Turns a wheel axle from a vertical shaft above it, in a floor robot that swivels its wheels when it meets a wall. Datum: the point where the vertical axis crosses the axle.

- Axle: 3.0 mm steel, knurled here to 3.15 mm over the crests; the part must turn with it.
- Mate: acetal crown gear, 20 teeth, module 0.6, ratio 1:1. Its teeth lie 5.8 to 7.0 mm out along the axle, with tips 5.6 mm and roots 6.85 mm above the axle's centre.
- The crown gear's hub, 6.2 mm across, comes down to 2.2 mm above the axle's centre.
- A bearing rib begins 9.75 mm out and may serve as a side stop.
- Torque: 30 mN m at every wall; 89 mN m in a jam, for half a second.
- Greased, with some hair and dust.
- Quantity: 200,000 a year.

One to one with a 20-tooth gear means 20 teeth of module 0.6, with a 6 mm pitch radius. Nylon 6 runs well against the acetal crown, and moulding suits the number.

The teeth run from 5 to 8 mm out and so overlap the crown's teeth by 0.8 mm inside and 1 mm outside. The inner face stays 1.9 mm clear of the crown gear's hub. Tips at 6.6 mm leave 0.25 mm to the crown's roots. A 6.2 mm hub carries on to 9.4 mm, which lengthens the press fit and ends 0.35 mm from the rib.

The bore is 2.92 mm, for 0.08 mm of press on the plain diameter and 0.23 mm on the knurl's crests. A ring groove 1.2 mm deep in the inner face thins the 3.8 mm of solid between bore and teeth, which would otherwise sink.

At a wall the tooth carries 30/6 = 5 N over 1.2 mm of face, about 22 MPa at the root. A jam triples that to about 65 MPa, over the 45 MPa or so at which nylon moist from room air yields. The teeth are 3 mm wide, and if their unloaded ends shared the load fully it would be 26 MPa; the truth lies between, so it needs a life test with moist gears.

The part in CadQuery (millimetres):

```python
"""Axle pinion, built along z: the z axis is the axle's line, outward, and z = 0 is where the vertical axis crosses it."""

import math
import cadquery as cq

RIB_DRAFT = 0.6  # degrees, on the hub
LEAD_IN = 0.3
HUB_D = 6.2
SHAFT_D, KNURL_GRIP = 3, 0.08  # the bore is that much under the axle's plain diameter; the knurl's crests stand 0.15 over it
AXLE_PINION, AXLE_PINION_X = (0.6, 20, 0), (5, 8, 9.4)
BACKLASH = 0.1
PRESSURE_ANGLE = 20


def polar(radius, angle):
    return radius * math.cos(math.radians(angle)), radius * math.sin(math.radians(angle))


def lean(height, draft=RIB_DRAFT):
    """How far a drafted face moves over that height."""
    return abs(height) * math.tan(math.radians(draft))


def turned(*profile):
    """The solid that an outline of (radius, z) sweeps round the z axis."""
    return cq.Workplane("XZ").polyline(profile).close().revolve(360, (0, 0, 0), (0, 1, 0))


def post(d, start, end, draft=RIB_DRAFT):
    """A round post or bore, d across at z = start, that widens by its draft toward z = end."""
    return turned((0, start), (d / 2, start), (d / 2 + lean(end - start, draft), end), (0, end))


def bore(d, start, end):
    """A hole with a lead-in at its mouth, z = start."""
    way = math.copysign(LEAD_IN, end - start)
    return turned((0, start), (d / 2 + LEAD_IN, start), (d / 2, start + way), (d / 2, end), (0, end))


def spur_gear(gear, z0, z1, turn=0):
    """An involute gear with a tooth at the angle turn from +x."""
    module, teeth, shift = gear
    angle = math.radians(PRESSURE_ANGLE)
    base, root = module * teeth / 2 * math.cos(angle), module * (teeth / 2 - 1.25 + shift)
    tip = module * (teeth / 2 + 1 + shift)

    def half(r):
        roll = math.acos(base / r)
        thick = math.pi / 2 + 2 * shift * math.tan(angle) - BACKLASH / 2 / module
        return math.degrees(thick / teeth + math.tan(angle) - angle - math.tan(roll) + roll)

    outline = cq.Workplane("XY", origin=(0, 0, z0))
    radii, pitch = (base, base + 0.4 * (tip - base), tip), 360 / teeth
    for k in range(teeth):
        a = turn + k * pitch
        rise, fall = [polar(r, a - half(r)) for r in radii], [polar(r, a + half(r)) for r in radii[::-1]]
        outline = outline.lineTo(*rise[0]) if k else outline.moveTo(*rise[0])
        outline = (
            outline.threePointArc(*rise[1:])
            .lineTo(*fall[0])
            .threePointArc(*fall[1:])
            .lineTo(*polar(root, a + half(base) + 0.5))
            .lineTo(*polar(root, a + pitch - half(base) - 0.5))
        )
    return outline.close().extrude(z1 - z0)


start, teeth_end, hub_end = AXLE_PINION_X
pinion = (
    spur_gear(AXLE_PINION, start, teeth_end, turn=180 / AXLE_PINION[1])
    .union(post(HUB_D, hub_end, teeth_end))
    .cut(turned((HUB_D / 2 - 0.3, start), (HUB_D / 2 + 1, start), (HUB_D / 2 + 0.9, start + 1.2), (HUB_D / 2 - 0.2, start + 1.2)))
    .cut(bore(SHAFT_D - KNURL_GRIP, start, hub_end))
)

result = pinion
```
